- Houses the power electronics on a field rover's deck; two a year, in dust and dew.
- Datum: middle of the underside, 3 mm above the deck on spacers.
- Frame bars leave room from x = -133 to 157, and back to y = 105.
- Deck: M4 screws from inside at x = 117 and -93, y = ±80. Cables rise at (-13, -65) through a foam ring of 50 mm bore.
- Power board: holes at 140 x 102, centred at (-45, 15). Three converters: holes 67 apart, centred at x = 80, y = -50, -2 and 46.
- Front: five 13 mm sockets and two M12 glands. Right: two M12 glands. Rear: a 22 mm isolator and a 16 mm button.
- Lid: a print of 264 x 200 with 2 mm walls, lower edge at z = 72. It has 11.8 mm corner pockets and M3 screws at (±124, ±92), and soft foam inside at z = 81, to be squeezed from 5 to 3.6 mm.

A mould makes no sense for two boxes a year. I print it in ASA, which stands sunlight, with 2 mm walls and every boss and opening in one piece.

A tongue 1.6 mm thick rises inside the wall to z = 77.4 and presses the lid's foam to 3.6 mm. It stands inboard of the wall, so a 45° slope below carries it without support.

Two large prints shrink differently. Over the 309 mm diagonal between the corner screws, 0.3 % is 0.9 mm. The corner posts that locate the lid are therefore 10.8 mm in pockets of 11.8, and hold heat-set M3 inserts.

Boards and converters stand on bosses 8 mm high for tapping screws, clear of any water on the floor. The cable hole is 34 mm, well inside the foam ring. There are no vents.

CAD program (CadQuery, mm):

```python
"""Box."""

import cadquery as cq

CLEAR = {2: 2.2, 2.5: 2.9, 3: 3.4, 4: 4.5, 5: 5.5}
FOAM_GAP = 3.6
LIP_X = 105
BOX_SCREWS = [(s * LIP_X, y) for s in (1, -1) for y in (70, 230)]  # a key reaches all of them from above, inside the box
BOX = (264, 200, 85)
BOX_AT = (-12, 150)
BOX_R = 8
BOX_WALL = 2
LID_H = 13
BASE_H = BOX[2] - LID_H
BOX_FEET = [(x - BOX_AT[0], y - BOX_AT[1]) for x, y in BOX_SCREWS]  # the box's own coordinates, from here on
LID_SCREWS = [(i * (BOX[0] / 2 - BOX_R), j * (BOX[1] / 2 - BOX_R)) for i in (1, -1) for j in (1, -1)]
LID_POCKET_D, LID_PLAY = 11.8, 1  # the lid's pockets and screw holes are so much wider than the box's posts and the screws, for the shrinkage of two prints
SOCKET_HOLE, GLAND_HOLE, BUTTON_HOLE, RESET_HOLE = 13.2, 12.3, 22.3, 16.2
PLUGGED, CAPPED = [(-101, 37), (-73, 37)], [(-108, 15), (-81, 15), (-54, 15)]  # x, z in the front wall
FRONT_GLANDS, SIDE_GLANDS = [(47, 34), (82, 34)], [(62, 55), (35, 37)]  # x, z and y, z
ISOLATOR_AT = (5, 47)
RESET_AT = (-40, 47)
RISER_AT = (-13, -65)
RISER_HOLE = 34
TONGUE_IN = 0.5
TONGUE_T = 1.6
STAND_H, STAND_D, PILOT_D, PILOT_DEEP = 8, 7.5, 2.3, 8.6  # bosses for tapping screws
STOP_PAD_T = 4
POWER_AT = (-45, 15)
POWER_HOLES = (140, 102)
CONVERTER_AT = [(80, -50), (80, -2), (80, 46)]
CONVERTER_HOLES = 67


def grid(w, l, at=(0, 0)):
    return [(at[0] + i * w / 2, at[1] + j * l / 2) for i in (1, -1) for j in (1, -1)]


def level(z):
    return cq.Workplane("XY", origin=(0, 0, z))


CONVERTER_SCREWS = [(x + k * CONVERTER_HOLES / 2, y) for x, y in CONVERTER_AT for k in (1, -1)]
POWER_SCREWS = grid(*POWER_HOLES, POWER_AT)


def box_room(inset):
    """The inside of the box between its walls and corner posts, made smaller all round."""
    post = 2 * (2 * BOX_R - BOX_WALL + inset)
    x, y = (BOX[0] - post) / 2 + 1, (BOX[1] - post) / 2 + 1
    return (
        cq.Sketch()
        .rect(BOX[0] - 2 * (BOX_WALL + inset), BOX[1] - 2 * (BOX_WALL + inset))
        .rarray(BOX[0], BOX[1], 2, 2)
        .rect(post, post, mode="s")
        .reset()
        .vertices(cq.selectors.BoxSelector((-x, -y, -1), (x, y, 1)))
        .fillet(BOX_R - BOX_WALL + inset)
        .reset()
    )


ledge, gasket_seat = TONGUE_IN + TONGUE_T, BOX[2] - STOP_PAD_T
slope = BASE_H - BOX_WALL - ledge

box = (
    cq.Workplane("XY")
    .rect(BOX[0], BOX[1])
    .extrude(BASE_H)
    .edges("|Z")
    .fillet(BOX_R)
    .union(level(BASE_H).placeSketch(box_room(TONGUE_IN)).extrude(gasket_seat - FOAM_GAP - BASE_H))
    .cut(level(BOX_WALL).placeSketch(box_room(0)).extrude(slope - BOX_WALL))
    .cut(
        level(slope)
        .placeSketch(box_room(0), box_room(ledge).moved(cq.Location((0, 0, ledge))))
        .loft(ruled=True)
    )
    .cut(level(slope + ledge).placeSketch(box_room(ledge)).extrude(BOX[2]))
)

# these locate the lid
box = box.union(
    level(BASE_H).pushPoints(LID_SCREWS).circle((LID_POCKET_D - LID_PLAY) / 2).extrude(LID_H - BOX_WALL)
)
box = box.copyWorkplane(level(BOX[2] - BOX_WALL)).pushPoints(LID_SCREWS).hole(4, 8)  # for heat-set inserts M3

stands = CONVERTER_SCREWS + POWER_SCREWS
box = box.union(level(BOX_WALL).pushPoints(stands).circle(STAND_D / 2).extrude(STAND_H))
box = box.copyWorkplane(level(BOX_WALL + STAND_H)).pushPoints(stands).hole(PILOT_D, PILOT_DEEP)

front = cq.Workplane("XZ", origin=(0, -BOX[1] / 2, 0))
back = cq.Workplane("XZ", origin=(0, BOX[1] / 2 - BOX_WALL, 0))
side = cq.Workplane("YZ", origin=(BOX[0] / 2, 0, 0))
floor = level(BOX_WALL)
walls = [
    (front, PLUGGED + CAPPED, SOCKET_HOLE),
    (front, FRONT_GLANDS, GLAND_HOLE),
    (side, SIDE_GLANDS, GLAND_HOLE),
    (back, [ISOLATOR_AT], BUTTON_HOLE),
    (back, [RESET_AT], RESET_HOLE),
    (floor, BOX_FEET, CLEAR[4]),
    (floor, [RISER_AT], RISER_HOLE),
]
for wall, places, d in walls:
    box = box.copyWorkplane(wall).pushPoints(places).hole(d, BOX_WALL)

result = box
```
